Two side plates carry a small quadcopter's tilting camera, and this is the left one, 500 a year. From the tilt axis and the craft's midplane, the camera's flank is at x 10 and its glass, 15 mm across, reaches 7.3 mm ahead in the middle and 5.8 at its edge, and must not strike a wall first at any tilt from 0 to 35°; the lower body plate lies 14.8 mm below and ends 6 mm ahead beside the camera, with M2 screws at x 12.4, 3.5 mm ahead and 2.5 mm aft, and the upper plate 8.2 mm above, its front edge 4.2 mm aft, with one 7 mm aft and one 21 mm aft that goes on into a post ending 5.5 mm above the axis. A rubber pad for the camera's screws passes through between 8.8 mm ahead and 15.4 aft, 5.9 below and 5.6 above, with a 0.7 mm lip inside; a guard's lug sits lower, 7.95 to 11.85 mm below, from 10 mm ahead to 6.4 aft, and the upper plate may press down with 10 N.

The cheek is a bumper, a camera bearing and a post between two plates, so I mill it from 7075-T6.

It is 4.2 mm thick, from x 10.3 to 14.5. That leaves 1.1 mm on each side of the M2 threads at x 12.4, but only 0.5 mm outside at their mouths, where the edge is chamfered, and 0.4 mm inside where the upper one passes the recess for the pad's lip. The lower threads run 2.8 mm up before they open into the lower window; the upper one has 3.3 mm.

The front edge slopes. With the camera level it stands 2.8 mm ahead of the middle of the glass and 0.7 mm ahead of its upper edge, and at 35° at least 1.8 mm ahead, so the metal meets a wall first.

Two windows go straight through, for the pad and for the guard's lug. Round the upper one a recess, 0.7 mm deep and 0.7 mm wide, seats the pad's lip on the inside. At the rear a 2.7 mm tail reaches over the post and is clamped with the upper plate. The outer edges have a 0.6 mm chamfer.

The part in build123d (millimetres):

```python
"""Left cheek, drawn in the craft's frame: x from the midplane to the left, the nose to -y, z up. The camera's tilt axis is at y -71, z 20.3."""

from build123d import *

BELLY = 4  # underside of the bottom plate
PLATE_T = 1.52
BAY = 23  # between bottom and top plate
DECK = BELLY + PLATE_T
CEILING = DECK + BAY
M2 = 2
M2_CLEAR = 2.2
POST_X = 12.4
FRONT_POST = (POST_X, -50)
CHEEK_TOP_SCREW = (POST_X, -64)
CHEEK_FOOT_SCREWS = [(POST_X, -68.5), (POST_X, -74.5)]
CHEEK_IN, CHEEK_OUT, CHEEK_CHAMFER = 10.3, 14.5, 0.6
CHEEK_TAIL_T = 2.7
CHEEK_EDGE = [(-47.3, CEILING, 0.8), (-67.3, CEILING, 1.3), (-68.5, 29.8, 0.8), (-76.5, 29.8, 0.8), (-85.9, 10.4, 1), (-80.2, 2.8, 0.8),
              (-78.2, 2.8, 0.8), (-77.8, DECK, 0.9), (-65, DECK, 0.8), (-52.7, CEILING - CHEEK_TAIL_T, 0.9), (-47.3, CEILING - CHEEK_TAIL_T, 0.8)]
UPPER_WINDOW = [(-55.6, 25.9, 0.9), (-60.5, 25.9, 1), (-61.8, 25.2, 1), (-74.6, 25.2, 0.9), (-79.8, 14.4, 0.9), (-62.6, 14.4, 0.9)]
LOWER_WINDOW = [(-63.7, 12.5, 0.9), (-80.4, 12.5, 0.9), (-81.4, 9.3, 0.9), (-74, 8.3, 2), (-66.3, 8.3, 0.9)]
PAD_LIP = 0.7
PAD_RECESS = 0.7


def rounded(corners):
    """The face inside x, y, radius corners."""
    with BuildSketch(mode=Mode.PRIVATE) as sketch:
        with BuildLine():
            FilletPolyline([c[:2] for c in corners], radius=[c[2] for c in corners], close=True)
        make_face()
    face = sketch.sketch.face()
    return face if face.normal_at().Z > 0 else -face


def side_plane(x):
    """Sketches on it are drawn in y and z."""
    return Plane.YZ.offset(x)


UP = (Align.CENTER, Align.CENTER, Align.MIN)
DOWN = (Align.CENTER, Align.CENTER, Align.MAX)

with BuildPart() as cheek:
    with BuildSketch(side_plane(CHEEK_IN)):
        add(rounded(CHEEK_EDGE))
    extrude(amount=CHEEK_OUT - CHEEK_IN)
    chamfer(cheek.faces().sort_by(Axis.X)[-1].edges(), CHEEK_CHAMFER)
    with BuildSketch(side_plane(CHEEK_IN)):
        add([rounded(UPPER_WINDOW), rounded(LOWER_WINDOW)])
    extrude(amount=CHEEK_OUT - CHEEK_IN, mode=Mode.SUBTRACT)
    with BuildSketch(side_plane(CHEEK_IN)):
        add(rounded(UPPER_WINDOW))
        offset(amount=PAD_LIP)
    extrude(amount=PAD_RECESS, mode=Mode.SUBTRACT)
    with Locations((*FRONT_POST, CEILING)):
        Cylinder(M2_CLEAR / 2, CHEEK_TAIL_T, align=DOWN, mode=Mode.SUBTRACT)
    with Locations((*CHEEK_TOP_SCREW, CEILING)):
        Cylinder(M2 / 2, 4, align=DOWN, mode=Mode.SUBTRACT)
    with Locations([(x, y, DECK) for x, y in CHEEK_FOOT_SCREWS]):
        Cylinder(M2 / 2, 4, align=UP, mode=Mode.SUBTRACT)

result = cheek.part
```
